- Holds a conductivity and temperature probe above the back of an underwater glider, pointing forward into clean water.
- Datum: the glider's axis, and the fore edge of a metal band round the body; aft is positive.
- Band: radius 137 mm, from 0 to 16 mm. Two M4 tapped holes, 11 mm deep, point straight up at 8 mm, 25 mm apart across the body.
- Ahead of the band a fairing rises to about 137.4 mm radius within 9 mm. Behind it lies a flange of 125 mm radius, to 36 mm.
- A second fairing covers the flange. It slides on from behind, round the pedestal, by an open notch 38.4 mm wide that ends at 52.2 mm with 2.5 mm corners.
- Probe: 18 mm diameter, 120 g, bonded in. Its axis is 160 mm above the glider's axis and its rear end at 21 mm.
- Its 4 mm lead leaves the rear and turns down at 40 mm. The plug is already on the lead and is wider than it.
- Always in sea water, flooded. Four a year.

The loads are small, but the underside has to follow two radii and the lead has to go in with its plug on. Printed PA12 gives that shape without tooling at four a year, and it does not corrode.

The block is 61 mm long and 38 mm wide. Its foot sits on the band at 137 mm radius. Ahead of that it is cut 0.4 mm higher for the rising fairing, and behind it stands 0.5 mm off the flange.

The probe's socket is 18.2 mm across and 30 mm deep, which leaves 0.1 mm of glue all round. A 4.5 mm slit under it lets the 4 mm lead in from below. Behind the socket an 8 mm wide way, open downward, gives the lead room to turn.

Two M4 × 40 screws run down beside the socket, with their heads sunk 4.5 mm into the top. Only 1.15 mm of nylon is left between each screw hole and the socket, the price of a narrow block. The top aft corner is rounded to 16 mm and the side edges to 2.5 mm.

The model, in build123d:

```python
"""Sensor pedestal. Z points aft and counts from the glider's nose, so the band's fore edge lies at Z = 1205; Y points up from the glider's axis."""

import math
from build123d import *

FORE_ROWS = ((7, 11), (50, 27), (150, 51), (300, 78), (500, 106), (700, 126), (900, 137), (1060, 140), (1205, 137))
AFT_ROWS = ((1221, 135), (1290, 121), (1370, 100), (1450, 76), (1530, 54), (1610, 39), (1700, 29), (1788, 26))
BAND_FORE, BAND_R = FORE_ROWS[-1]
BAND_AFT = AFT_ROWS[0][0]
GLUE_LINE = 0.1
FLOOD_D = 8
PEDESTAL_X, PEDESTAL_W, PEDESTAL_TOP = (1196, 1257), 38, 175
CT_HEIGHT, CT_D, CT_X = 160, 18, (1066, 1226)
CT_LEAD_X, CT_SLIT = 1245, 4.5
PEDESTAL_SCREW_X, PEDESTAL_SCREW_OFF, PEDESTAL_CBORE = (BAND_FORE + BAND_AFT) / 2, 12.5, 4.5
CLOSURE_R = 125
CLEARANCE = {3: 3.4, 4: 4.5, 5: 5.5}
DOWN = (Align.CENTER, Align.CENTER, Align.MAX)


def half_section(corners, start=0):
    """A sketch to revolve. Corners are (radius, station); a third item is a chamfer, a fillet if "round" follows, or "arc" on a point midway along one."""
    points = []
    for before, here, after in zip(corners[-1:] + corners[:-1], corners, corners[1:] + corners[:1]):
        p = Vector(here[0], here[1] - start)
        if len(here) == 2 or here[2] == "arc":
            points.append((p, len(here) == 3))
            continue
        u, v = [(Vector(q[0], q[1] - start) - p).normalized() for q in (before, after)]
        if len(here) == 3:
            points += [(p + u * here[2], False), (p + v * here[2], False)]
        else:
            half = math.radians(u.get_angle(v)) / 2
            reach, rise = here[2] / math.tan(half), here[2] / math.sin(half) - here[2]
            points += [(p + u * reach, False), (p + (u + v).normalized() * rise, True), (p + v * reach, False)]
    with BuildSketch(Plane.XZ) as sketch:
        with BuildLine():
            for (a, a_mid), (b, b_mid), (c, _) in zip(points, points[1:] + points[:1], points[2:] + points[:2]):
                if b_mid:
                    ThreePointArc(a, b, c)
                elif not a_mid:
                    Line(a, b)
        make_face()
    return sketch.sketch


def plain_hole(d, depth):
    Cylinder(d / 2, depth, align=DOWN, mode=Mode.SUBTRACT)


def pedestal_screws(height):
    return [Pos(k * PEDESTAL_SCREW_OFF, height, PEDESTAL_SCREW_X) * Rot(-90, 0, 0) for k in (-1, 1)]


(fore, aft), foot = PEDESTAL_X, 115
with BuildPart() as pedestal:
    with BuildSketch(Plane.YZ) as side:
        Polygon((foot, fore), (PEDESTAL_TOP, fore), (PEDESTAL_TOP, aft), (foot, aft), align=None)
        fillet(side.vertices().group_by(Axis.X)[-1].sort_by(Axis.Y)[-1], 16)
    extrude(amount=PEDESTAL_W / 2, both=True)
    fillet([e for face in pedestal.faces().filter_by(Axis.X) for e in face.edges() if e.center().Y > foot + 1], 2.5)
    revolve(half_section([(0, fore - 1), (BAND_R + 0.4, fore - 1), (BAND_R + 0.4, BAND_FORE + 1), (BAND_R, BAND_FORE + 1), (BAND_R, BAND_AFT + 1),
                          (CLOSURE_R + 0.5, BAND_AFT + 1), (CLOSURE_R + 0.5, aft + 1), (0, aft + 1)]), Axis.Z, mode=Mode.SUBTRACT)
    with Locations((0, CT_HEIGHT, CT_X[1])):
        plain_hole(CT_D + 2 * GLUE_LINE, 40)
    with Locations((0, CT_HEIGHT + 4, CT_X[1])):  # way for the lead
        Box(FLOOD_D, 50, CT_LEAD_X + FLOOD_D - CT_X[1], align=(Align.CENTER, Align.MAX, Align.MIN), mode=Mode.SUBTRACT)
    with Locations((0, CT_HEIGHT, fore)):  # slit: the lead is laid in from below, with its plug on
        Box(CT_SLIT, 50, CT_X[1] - fore, align=(Align.CENTER, Align.MAX, Align.MIN), mode=Mode.SUBTRACT)
    with Locations(*pedestal_screws(PEDESTAL_TOP)):
        CounterBoreHole(CLEARANCE[4] / 2, 3.75, PEDESTAL_CBORE)

result = pedestal.part
```
